A camera with a 168 mm lens is focused by moving its lens carriage along a track. This piece shows the distance, in feet, that the lens is set to.

- The reading is taken at the carriage's rear edge, which moves 22 mm, starting 2 mm before infinity.
- Marks: infinity, and enough distances down to 6 ft, measured from the lens, to set a snapshot.
- Place: on the flat steel bed beside the track. The carriage's side runs 25.6 mm from the track's centre line, and a spring begins at 41.3 mm. The carriage's underside passes 3 mm above the bed.
- Every lens differs a little, so the piece must be placed along the track after its own lens has been focused.
- It carries no load, but must stay readable after years of handling.

Production is 20,000 a year.

Each mark lies f² / (u - f) from infinity. For 100, 25, 15, 10 and 6 ft that gives 0.9, 3.8, 6.4, 9.8 and 17.0 mm. The marks crowd toward infinity, so I stop at 100 ft there. With lines 0.35 mm wide, the first two still have almost 0.6 mm between them.

A loose plate without holes can be slid to its place and glued, which is what the lens's tolerance asks for. It is blanked from 0.5 mm brass, 25 x 7 mm with 1 mm corners. That is long enough for every mark, narrow enough for the strip beside the track, and well under the carriage.

The ticks are coined 0.15 mm deep and 3.4 mm long. Sunk lines can't rub off as print would, and the press makes them all in one stroke, so their spacing is always the same. The brass is left bare. Six bare ticks would have to be read by their order, and so would fail to show the distance in feet. The same stroke therefore coins the figures ∞, 25, 15, 10 and 6, each beside its tick in the 3.2 mm wide strip that the ticks leave free. They are upright for someone behind the camera, so their height lies along the track. The digits are 1.5 mm high, which leaves 1.1 mm between 25 and 15, and the ∞ is 1 mm high. The widest figure, 25, is 2 mm wide, and has 0.6 mm free on either side. The 100 ft tick is too close to infinity for a figure of its own, but it is the only one between ∞ and 25.

The part in CadQuery (millimetres):

```python
"""Scale.

x = 0 is the infinity mark, and the carriage moves toward -x for near distances.
y = 0 is the plate's middle line, 29 mm from the track's centre line, with +y away from the track.
z = 0 is the face glued to the bed.
"""

import cadquery as cq

COIN = 0.15
FOCUS = 22
SCALE_T = 0.5
FEET = (100, 25, 15, 10, 6)
FOCAL = 168
FIGURE_W, FIGURE_H, FIGURE_PITCH, FIGURE_LINE = 0.85, 1.5, 1.15, 0.25
FIGURE_Y = -1.9  # middle of the strip that the ticks leave free
INFINITY_R = 0.375  # each loop of the infinity sign, to the middle of its line
# Each digit's line from corner to corner; (0, 0) is bottom left and (1, 2) is top right
DIGITS = {
    "0": ((0, 0), (1, 0), (1, 2), (0, 2), (0, 0)),
    "1": ((1, 0), (1, 2)),
    "2": ((0, 2), (1, 2), (1, 1), (0, 1), (0, 0), (1, 0)),
    "5": ((1, 2), (0, 2), (0, 1), (1, 1), (1, 0), (0, 0)),
    "6": ((1, 2), (0, 2), (0, 0), (1, 0), (1, 1), (0, 1)),
}


def mark_x(feet):
    return -FOCAL ** 2 / (304.8 * feet - FOCAL)


def scale_pattern():
    marks = [(0, 1.4)] + [(mark_x(feet), 1.4) for feet in FEET]
    pattern = (
        cq.Workplane("XY", origin=(0, 0, SCALE_T))
        .pushPoints(marks)
        .rect(0.35, 3.4)
        .extrude(-COIN)
    )
    for side in (-1, 1):  # the infinity sign's two loops
        loop = cq.Workplane("XY", origin=(0, FIGURE_Y + side * (INFINITY_R + 0.05), SCALE_T))
        pattern = pattern.union(
            loop.circle(INFINITY_R + FIGURE_LINE / 2).circle(INFINITY_R - FIGURE_LINE / 2).extrude(-COIN)
        )
    for feet in FEET[1:]:  # 100 ft is too close to infinity for a figure
        for i, digit in enumerate(str(feet)):
            middle = FIGURE_Y + (i - (len(str(feet)) - 1) / 2) * FIGURE_PITCH
            # upright for someone behind the camera: the figure's top is toward -x, and its right toward +y
            corners = [
                (mark_x(feet) + (1 - up) * (FIGURE_H - FIGURE_LINE) / 2, middle + (right - 0.5) * (FIGURE_W - FIGURE_LINE))
                for right, up in DIGITS[digit]
            ]
            for (x0, y0), (x1, y1) in zip(corners, corners[1:]):
                line = cq.Workplane("XY", origin=((x0 + x1) / 2, (y0 + y1) / 2, SCALE_T))
                pattern = pattern.union(
                    line.rect(abs(x1 - x0) + FIGURE_LINE, abs(y1 - y0) + FIGURE_LINE).extrude(-COIN)
                )
    return pattern


result = (
    cq.Workplane("XY")
    .box(FOCUS + 3, 7, SCALE_T, centered=(False, True, False))
    .translate((-FOCUS, 0, 0))
    .edges("|Z")
    .fillet(1)
    .cut(scale_pattern())
)
```
